A long, thin spring lifts a hollow tow pin on a factory robot and needs a core to keep it from buckling. The spring is 15 mm outside, of 1.6 mm wire, 223 mm long when free, and stands on a 3 mm sheet with a 6.6 mm hole for an M6 x 12 screw from below. Measured from the sheet's top, the pin's 16.5 mm bore moves with its mouth between 18 and 68 mm and its closed end between 123 and 173 mm.

The free spring is more than sixteen times as long as its mean diameter, so without a core it would bow and rub in the bore. Its inside is 15 − 2 × 1.6 = 11.8 mm. A 10.5 mm rod leaves 0.65 mm all round, enough for the coils to slide.

The length is settled by the pin's two ends of travel. At 118 mm the rod stops 5 mm short of the closed end when the pin is down. When the pin is up, the rod still reaches 50 mm into its mouth, so the spring has no unguided stretch between the two.

No side load worth counting acts on it, so free-cutting steel is enough: a length of bar, faced, with a 1 mm chamfer to lead the spring on. An M6 thread 11 mm deep takes the 9 mm of screw that come through the sheet. Zinc keeps rust out of the coils.

CAD program (build123d, mm):

```python
"""Pin rod. z is the height over the floor; the sheet's top, on which the rod stands, is at BRIDGE_TOP."""

import math
from build123d import *

BRIDGE_TOP = 212
PIN_ROD = [(10.5, BRIDGE_TOP, 330)], []
PITCH = {3: 0.5, 4: 0.7, 5: 0.8, 6: 1, 8: 1.25, 10: 1.5}
EDGE = 0.4  # lead-in on turned edges
X = (1, 0, 0)
Y = (0, 1, 0)
MZ = (0, 0, -1)


def facing(origin, normal, across=None):
    return Plane(origin, x_dir=across or (Y if abs(normal[0]) > 0.5 else X), z_dir=normal)


def rounded(*corners):
    """A polygon of (x, y) or (x, y, radius)."""
    with BuildSketch() as sketch:
        Polygon(*[c[:2] for c in corners], align=None)
        for c in corners:
            if len(c) > 2:
                fillet(sketch.vertices().sort_by_distance((c[0], c[1], 0))[0], c[2])
    return sketch.sketch


def cut(plane, sketch, depth):
    extrude(plane * sketch, amount=depth, dir=-plane.z_dir, mode=Mode.SUBTRACT)


def holes(plane, spots, d, depth):
    with BuildSketch() as sketch:
        with Locations(*spots):
            Circle(d / 2)
    cut(plane, sketch.sketch, depth)


def blind_threads(plane, spots, m, depth):
    """Tapped to depth, drilled two pitches deeper."""
    holes(plane, spots, m, depth)
    holes(plane, spots, round(m - PITCH[m] + 0.01, 1), depth + 2 * PITCH[m])


def stepped(steps, outward, edge=EDGE):
    """(radius, z) along a row of steps, with a chamfer on each edge that stands out."""
    line = []
    for k, (d, z0, z1) in enumerate(steps):
        for z, way, other in ((z0, 1, k - 1), (z1, -1, k + 1)):
            drop = (d - steps[other][0]) / 2 * outward if 0 <= other < len(steps) else math.inf
            c = min(edge, (z1 - z0) / 4, drop / 2) if drop > 0.45 and d else 0
            line += [(d / 2 - outward * c, z), (d / 2, z + way * c)][::way] if c else [(d / 2, z)]
    return line


def bore_steps(outside, inside):
    low, high = outside[0][1], outside[-1][2]
    if not inside:
        return [(0, low, high)]
    return [(0, low, inside[0][1])] * (inside[0][1] > low) + inside + [(0, inside[-1][2], high)] * (inside[-1][2] < high)


def turned(outside, inside=(), edge=EDGE):
    """The half section of a turned piece, in the XZ plane."""
    return Plane.XZ * rounded(*stepped(outside, 1, edge), *stepped(bore_steps(outside, inside), -1, min(edge, EDGE))[::-1])


with BuildPart() as rod:
    revolve(turned(*PIN_ROD, edge=1), Axis.Z)
    blind_threads(facing((0, 0, BRIDGE_TOP), MZ), [(0, 0)], 6, 11)

result = rod.part
```
